- Reaches from a carriage down and under a beam, and holds one air pad against the beam's sloping underside.
- Datum: beam's centre plane (y 0) and top face (z 0); x along the beam from the jaw's middle.
- Beam: upright side at y 120 down to z -20, then a 45° slope inward to y 75, z -65.
- Carriage plate: underside at z 14. It offers M6 screws at x ±11 and a 6 mm pin at x 0, all at y 128.
- Pad: 45 mm across, 9 mm thick, centred on the slope at y 97.5, z -42.5. An M8 x 0.75 ball-ended screw pushes it square to the slope; a 4 mm shoulder screw stands 13 mm beside it, on the left or right depending on position.
- Pad force 230 N at rest, 425 N at peak.
- The jaw moves with the carriage and must never touch the beam.
- 600 a year, front and rear.

The jaw is a bent arm, 36 mm wide and 12 mm thick, milled from aluminium plate in one outline. It passes the beam's side with a 2 mm gap. Its slanting wall lies 10 mm from the slope, 1 mm behind the pad.

The pad's force tries to open the arm. At the carriage plate its lever is 61.5 mm, so 425 N gives 26 N·m. Less the three holes, the section modulus there is about 830 mm³, and the stress 31 MPa. The two M6 screws see about 2.3 kN each as the foot pries on its edge. The inner corner is rounded to 5.5 mm.

A pin fixes the position, so the screws only clamp. Holes for the shoulder screw are drilled on both sides of the pad's screw, and one jaw then fits all four places.

CAD program (CadQuery, mm):

```python
"""Jaw."""

import cadquery as cq

ADJUSTER_D = 8
KEEPER_HOLE = 4.5
KEEPER_AT = (-13, 0)
PAD_ROOM, PAD_WALL = 10, 12
BEAM_HALF = 120
BEAM_TOP = 1382
BEAM_FACE = 20
DECK_Z = (1396, 1412)
JAW_W, JAW_T, JAW_GAP, JAW_PAD, JAW_SCREW_X = 36, 12, 2, 22.5, 11
SCREW_D, SCREW_PITCH, SCREW_DEPTH = 6, 1, 13
DOWEL_D, DOWEL_L, LEAD_IN = 6, 14, 0.4  # each reamed hole has this chamfer
BOTH = (-1, 1)

PIN_DEPTH = DOWEL_L / 2 + 1

JAW_MID = BEAM_HALF + JAW_GAP + JAW_T / 2
JAW_SPOT = cq.Vector(0, BEAM_HALF - JAW_PAD, BEAM_TOP - BEAM_FACE - JAW_PAD)
JAW_WAY = cq.Vector(0, 1, -1).normalized()


def blind_hole(x, steps, core, deep):
    """A hole down from the jaw's top, through steps (radius, depth), ending in the drill's point."""
    profile = [(0, 0), *steps, (core / 2, deep), (0, deep + 0.3 * core)]
    return (
        cq.Workplane("XZ", origin=(x, JAW_MID, DECK_Z[0]))
        .polyline([(r, -depth) for r, depth in profile])
        .close()
        .revolve(360, (0, 0), (0, 1))
    )


def make_jaw():
    """Reaches under the beam's slope with one pad; y from the beam's middle, z from the floor, with the beam's top face at 1382."""
    inner, outer = BEAM_HALF + JAW_GAP, BEAM_HALF + JAW_GAP + JAW_T
    along = cq.Vector(0, -1, -1).normalized()
    near = JAW_SPOT + JAW_WAY * PAD_ROOM
    seat = JAW_SPOT + JAW_WAY * (PAD_ROOM + PAD_WALL)
    near_toe, far_toe = near + along * 11, seat + along * 11

    # corners (y, z, radius)
    corners = [
        (inner, DECK_Z[0], 0),
        (inner, near.z + inner - near.y, 5.5),
        (near_toe.y, near_toe.z, 1),
        (far_toe.y, far_toe.z, 1),
        (outer, seat.z + outer - seat.y, 8),
        (outer, DECK_Z[0], 0),
    ]
    jaw = (
        cq.Workplane("YZ")
        .polyline([(y, z) for y, z, _ in corners])
        .close()
        .extrude(JAW_W / 2, both=True)
    )
    for y, z, radius in corners:
        if radius:
            jaw = jaw.edges(cq.selectors.NearestToPointSelector((0, y, z))).fillet(radius)

    pad = cq.Plane(origin=seat, xDir=(1, 0, 0), normal=JAW_WAY)
    jaw = jaw.cut(cq.Workplane(pad).circle(ADJUSTER_D / 2).extrude(-PAD_WALL))
    jaw = jaw.cut(
        cq.Workplane(pad)
        .pushPoints([(s * KEEPER_AT[0], KEEPER_AT[1]) for s in BOTH])  # for either hand
        .circle(KEEPER_HOLE / 2)
        .extrude(-PAD_WALL)
    )

    core = SCREW_D - SCREW_PITCH
    thread = [(SCREW_D / 2, 0), (SCREW_D / 2, SCREW_DEPTH), (core / 2, SCREW_DEPTH)]
    for s in BOTH:
        jaw = jaw.cut(blind_hole(s * JAW_SCREW_X, thread, core, SCREW_DEPTH + 3.5 * SCREW_PITCH))

    core = DOWEL_D - 0.2
    reamed = [
        (DOWEL_D / 2 + LEAD_IN, 0),
        (DOWEL_D / 2, LEAD_IN),
        (DOWEL_D / 2, PIN_DEPTH),
        (core / 2, PIN_DEPTH),
    ]
    return jaw.cut(blind_hole(0, reamed, core, PIN_DEPTH + 1))


result = make_jaw()
```
